Grit must be kept out of a gripper's worm mesh. Each finger is turned by a bronze wheel, 39 mm over its tips and 8 mm wide, in an open slot of the gripper body. Fill the slot round it.

Datum: the wheel's pivot, a fixed 4 mm pin along z; x points to the fingertips, y away from the worm. The slot is 10.6 mm high, centred on the wheel, and ends in a half-round of 5.3 mm radius centred at x = -21.2. Ahead of x = 11, body metal begins at y = -17.2. The worm's axis lies at y = -24; on it a 19 mm motor ends at x = -14.

Flat links swing with the wheel, their inner faces at z = ±5.4. A 4 mm pin joins them through the wheel, 13 mm from the pivot, and swings from -15° to 60° from x. Stay within x = 21.5 and y = 22. There is no load but dirt. 80 a year.

This is a thin shell round a moving wheel, with a curved slot and a motor-shaped bite out of one corner. Milling it would take several set-ups, and 80 a year do not pay for a mould, so it is printed in PA12 powder.

The body is 10.3 mm thick, with 0.15 mm left to the slot at each face and 0.25 mm to each link. Inside, the chamber has 19.9 mm radius and is 8.4 mm high. The wheel keeps 0.4 mm at its tips and 0.2 mm at each face. That leaves walls of 0.95 mm above and below, and 1.3 mm round the rim. The chamber's rim opens only toward the worm.

The fixed pivot pin passes through 4.4 mm holes and holds the guard in place. The links' pin swings in an arc 4.8 mm wide, cut from -18° to 61°, so it never reaches the ends. A rounded tail fills the slot's rear, and a 19.4 mm hollow clears the motor.

Powder printing holds only about ±0.3 mm, so many guards of the slot's own size would not go in. The body is therefore 0.3 mm thinner than the slot, the tail's radius is 5.15 mm, and the edge toward the worm lies at y = -17, 0.2 mm short of the body's metal. A guard that comes out 0.3 mm too thick just goes in. If tail or edge comes out 0.3 mm too far from the pivot, it lacks 0.15 or 0.1 mm, and the 0.2 mm of play round the pivot pin makes that up.

The shell alone does not keep out fine grit. The links are 10 mm wide, and with the fingers open some 15 mm of each arc lies bare. Behind it is the wheel's face, and grit finer than the 0.2 mm gap there can creep out to the teeth. The room round the guard, 0.15 mm at each face and the tail and 0.2 mm at the edge toward the worm, lets fine grit past as well. So the chamber is packed full of stiff grease at assembly, and the guard's faces, tail and edge are coated with it. The grease catches the grit on its way in, but only for as long as it is renewed. Whenever the gripper is cleaned, the old grease is wiped off the arcs, with the fingers open and then shut, and off the guard's edges, so that its grit is not pushed inward. Then fresh grease is pressed in through the arcs and into the gaps round the guard.

The part in FreeCAD (millimetres):

```python
"""Wheel guard. Fills the gripper's slot round a wheel and keeps grit from the mesh: its rim is open only toward the worm. The links' dowel swings in an arc that is cut through both faces.
At assembly the chamber is packed full of stiff grease, and the faces, tail and edge are coated with it."""

import FreeCAD as App
import Part
from FreeCAD import Vector
from math import cos, radians, sin


def polar(r, angle):
    return Vector(r * cos(radians(angle)), r * sin(radians(angle)), 0)


GRIP_MOTOR_X = (100, 162)
PIVOT_X = 176
PIVOT_Y = 24
GUARD_R, GUARD_HALF, GUARD_ROOM, GRIP_BOSS = 21.2, 5.3, (19.9, 4.2), 6.8
GUARD_PLAY, EDGE_PLAY = 0.15, 0.2  # the printed guard's room in its slot: at each face and the tail, and at the edge toward the worm
LINK_DOWEL = 13
LINK_DRAWN = 37.5
LINK_SHUT = -15
LINK_OPEN = 60


def line(a, b):
    return Part.LineSegment(a, b).toShape()


def arc(a, b, c):
    return Part.Arc(a, b, c).toShape()


def pad(edges, half):
    """Extrudes a closed outline, drawn in (x, y), to both sides of z = 0."""
    face = Part.Face(Part.Wire(edges))
    return face.translated(Vector(0, 0, -half)).extrude(Vector(0, 0, 2 * half))


def slot_arc(r, start, middle, end, width):
    """The outline of a round-ended slot along an arc about the origin."""
    inner, outer = r - width / 2, r + width / 2
    return [
        arc(polar(outer, start), polar(outer, middle), polar(outer, end)),
        arc(polar(outer, end), polar(r, end) + polar(width / 2, end + 90), polar(inner, end)),
        arc(polar(inner, end), polar(inner, middle), polar(inner, start)),
        arc(polar(inner, start), polar(r, start) + polar(width / 2, start - 90), polar(outer, start)),
    ]


mouth, half, (room, room_half) = GRIP_BOSS + EDGE_PLAY - PIVOT_Y, GUARD_HALF - GUARD_PLAY, GUARD_ROOM

# Body, with one corner rounded about the wheel's axis
a, b = Vector(-GUARD_R, mouth, 0), Vector(GUARD_R, mouth, 0)
c, d = Vector(GUARD_R, 0, 0), Vector(0, GUARD_R, 0)
e = Vector(-GUARD_R, GUARD_R, 0)
body = pad([line(a, b), line(b, c), arc(c, polar(GUARD_R, 45), d), line(d, e), line(e, a)], half)

# Half-round tail
low, high = Vector(-GUARD_R, mouth, -half), Vector(-GUARD_R, mouth, half)
tail_wire = Part.Wire([arc(low, Vector(-GUARD_R - half, mouth, 0), high), line(high, low)])
tail = Part.Face(tail_wire).extrude(Vector(0, GUARD_R - mouth, 0))
guard = body.fuse(tail).removeSplitter()

# Room for the wheel, open toward the worm
a, b = Vector(-room, 2 * mouth, 0), Vector(room, 2 * mouth, 0)
c, d = Vector(room, 0, 0), Vector(-room, 0, 0)
chamber = pad([line(a, b), line(b, c), arc(c, Vector(0, room, 0), d), line(d, a)], room_half)

# Room for the motor
motor_end = GRIP_MOTOR_X[1] + 0.2 - PIVOT_X
motor = Part.makeCylinder(19.4 / 2, motor_end + 2 * GUARD_R, Vector(-2 * GUARD_R, -PIVOT_Y, 0), Vector(1, 0, 0))

# Pivot hole and the dowel's arc, through both faces
pivot = Part.makeCylinder(4.4 / 2, 2 * GUARD_HALF, Vector(0, 0, -GUARD_HALF))
swing = pad(slot_arc(LINK_DOWEL, LINK_SHUT - 3, LINK_DRAWN, LINK_OPEN + 1, 4.8), GUARD_HALF)

for tool in (chamber, motor, pivot, swing):
    guard = guard.cut(tool)

result = guard.removeSplitter()
Part.show(result)
```
